- The button a user presses to switch on a toy quadcopter. It passes a fingertip's push through the hull to a switch on the circuit board, and should look like bright metal.
- Datum: the top of the switch's plunger at rest, on its axis.
- Plunger: 3.5 mm round, straight, 0.25 mm of travel at 1.6 N. The switch's body begins 6 mm below the datum.
- Hull: a guide hole 10.2 mm across, whose lower end is 1.7 mm above the datum and opens to 10.8 mm. The outer surface is about 4.3 mm above the datum at the axis and slopes gently.
- Assembly: the hull's top is lowered over the board last, so the button must already be standing in place.
- It must never fall out, nor hold the switch down at any stack of tolerances.
- One a craft, 100,000 a year.

Because the hull closes over it blind, the button has to stand on the switch by itself. A hollow stem does that: its 3.6 mm socket slips over the 3.5 mm plunger for 2 mm, above a 0.4 mm lead-in. The plunger's top meets a shoulder, which carries the push.

A socket that grips would endanger the switch: at 3.44 mm, 0.06 mm of interference presses on the plunger with about 11 MPa, which over 22 mm² and at a friction of 0.2 takes nearly 50 N to push home, through a switch that commonly bears about 30 N, and chrome in the socket adds to it. At 3.6 mm, measured after chroming, the button slips on and stands on its shoulder, and the flange keeps it in: it can rise only 0.4 mm, far less than the socket's depth.

The head is 9.6 mm across, 0.3 mm clear of the guide all round, so a board slightly out of place doesn't jam it. It stands 4.9 mm above the plunger, about 0.6 mm proud of the hull, with a shallow ring groove for the fingertip.

An 11.8 mm flange under the guide keeps the button in. It has 0.4 mm of room above it, so the hull can't press the switch.

I mould it in ABS and chrome it. A ring-shaped hollow between head and stem keeps the walls between 0.9 and 1.5 mm, against sink marks under the chrome. The gate is on the flange, out of sight.

The model, in CadQuery:

```python
"""Power button. Heights count from the underside of the circuit board; the brief's datum, the top of the plunger at rest, is at z = 10.3."""

import cadquery as cq

WALL = 0.9
BUTTON_D = 9.6
BUTTON_TOP = 15.2
BUTTON_SEAT = 11.6
BUTTON_SOCKET = 2.4  # its stem reaches this far down the switch's plunger
SOCKET_PLAY = 0.1  # over the plunger's diameter, measured after chroming
BOARD_T = 0.8
BOARD_Z = 0
SWITCH_HIGH = 9.5
PLUNGER_D = 3.5


def make_power_button():
    """Its hollow stem slips over the switch's plunger, so it stands on the board while the top goes on."""
    r, plunger_top, socket = BUTTON_D / 2, BOARD_Z + BOARD_T + SWITCH_HIGH, (PLUNGER_D + SOCKET_PLAY) / 2
    foot, ceiling = plunger_top - BUTTON_SOCKET, BUTTON_TOP - 1.5
    return (
        cq.Workplane("XZ")
        .polyline([
            (0, BUTTON_TOP - 0.1), (r - 1.9, BUTTON_TOP - 0.2), (r - 1.5, BUTTON_TOP - 0.5), (r - 1.1, BUTTON_TOP), (r - 0.5, BUTTON_TOP),
            (r - 0.05, BUTTON_TOP - 0.5), (r, BUTTON_SEAT), (r + 1.1, BUTTON_SEAT), (r + 1.1, BUTTON_SEAT - 0.9), (r - 0.9, BUTTON_SEAT - 0.9),
            (r - 1, ceiling), (socket + WALL + 0.1, ceiling), (socket + WALL, foot), (socket + 0.3, foot), (socket, foot + 0.4), (socket, plunger_top),
            (socket - 0.4, plunger_top), (socket - 0.5, ceiling), (0, ceiling),
        ])
        .close()
        .revolve(360, (0, 0, 0), (0, 1, 0))
    )


result = make_power_button()
```
